Six of these hold a HEPA panel up against its fan housing. The panel's frame can't be drilled, so it has to be held from below. At 1,500 units a year we need 9,000.

Heights are from the housing's lower edge, and distances from its wall's outer face. The wall has M4 threaded seats 18 mm up, standing 0.8 mm proud. The panel's side lies 2.5 mm inside the wall's face and its underside 72.5 mm down. At that height the 5 mm foam gasket above the panel is squeezed to 3.5 mm; it works from 25 to 40%.

Each clamp bears 137 N. Nothing may stand more than 7.5 mm outside the wall. The underside lies on a ceiling grid with a soft 6 mm gasket, so whatever goes below the panel must be thin. It is wiped with alcohol and must not rust. Panels are changed with the unit taken down.

An L-shaped hook holds the panel without touching its frame's sides. It is 304, 1.21 mm thick and 30 mm wide, and at 9,000 a year with a single bend it suits a progressive die.

The foot is 14 mm long and reaches 10.7 mm under the frame. From the screw hole to the foot's upper face is 90.5 mm, which sets the gasket at 3.5 mm. The 4.5 mm hole lets that vary by 0.25 mm, a squeeze of 25 to 35%.

The load acts 9.3 mm from the upright's mid-plane, so the full width sees 137 x 9.3 / 7.3 = 175 MPa. Across the hole only 25.5 mm is left and the figure is about 205 MPa, the yield itself, so the first clamps must be load-tested. Sheet of 0.91 mm would see about 300 MPa even at full width; thicker sheet would make a higher step on the grid's gasket.

The free corners are rounded to 3 mm for the hands.

The part in CadQuery (millimetres):

```python
"""Filter clamp. Screwed to a long wall; its foot hooks under the frame of a standard 1170 x 570 x 69 panel.

z = 0 is the housing's lower edge; x = 0 is the face of the threaded seats, 0.8 outside the wall, and x runs outward.
"""

import cadquery as cq

MEDIUM = 1.21
M4_CLEAR = 4.5
HEIGHT = 230
FILTER_H = 69
GASKET_GAP = 3.5
CLAMP_W = 30
CLAMP_FOOT = 14
CLAMP_LAP = 28
CLAMP_R = 3
CLAMP_SCREW_UP = 18
FILTER_Z = -HEIGHT - GASKET_GAP - FILTER_H

low = FILTER_Z + HEIGHT
clamp = (
    cq.Workplane("XZ")
    .polyline([
        (0, CLAMP_LAP),
        (0, low),
        (-CLAMP_FOOT, low),
        (-CLAMP_FOOT, low - MEDIUM),
        (MEDIUM, low - MEDIUM),
        (MEDIUM, CLAMP_LAP),
    ])
    .close()
    .extrude(CLAMP_W / 2, both=True)
)
clamp = (
    clamp.edges("|Y")
    .edges(cq.selectors.NearestToPointSelector((0, 0, low)))
    .fillet(MEDIUM)
)
clamp = (
    clamp.edges("|Y")
    .edges(cq.selectors.NearestToPointSelector((MEDIUM, 0, low - MEDIUM)))
    .fillet(2 * MEDIUM)
)
clamp = clamp.edges("(|Z and <X) or (|X and >Z)").fillet(CLAMP_R)
clamp = clamp.faces(">X").workplane(origin=(0, 0, CLAMP_SCREW_UP)).hole(M4_CLEAR)

result = clamp
```
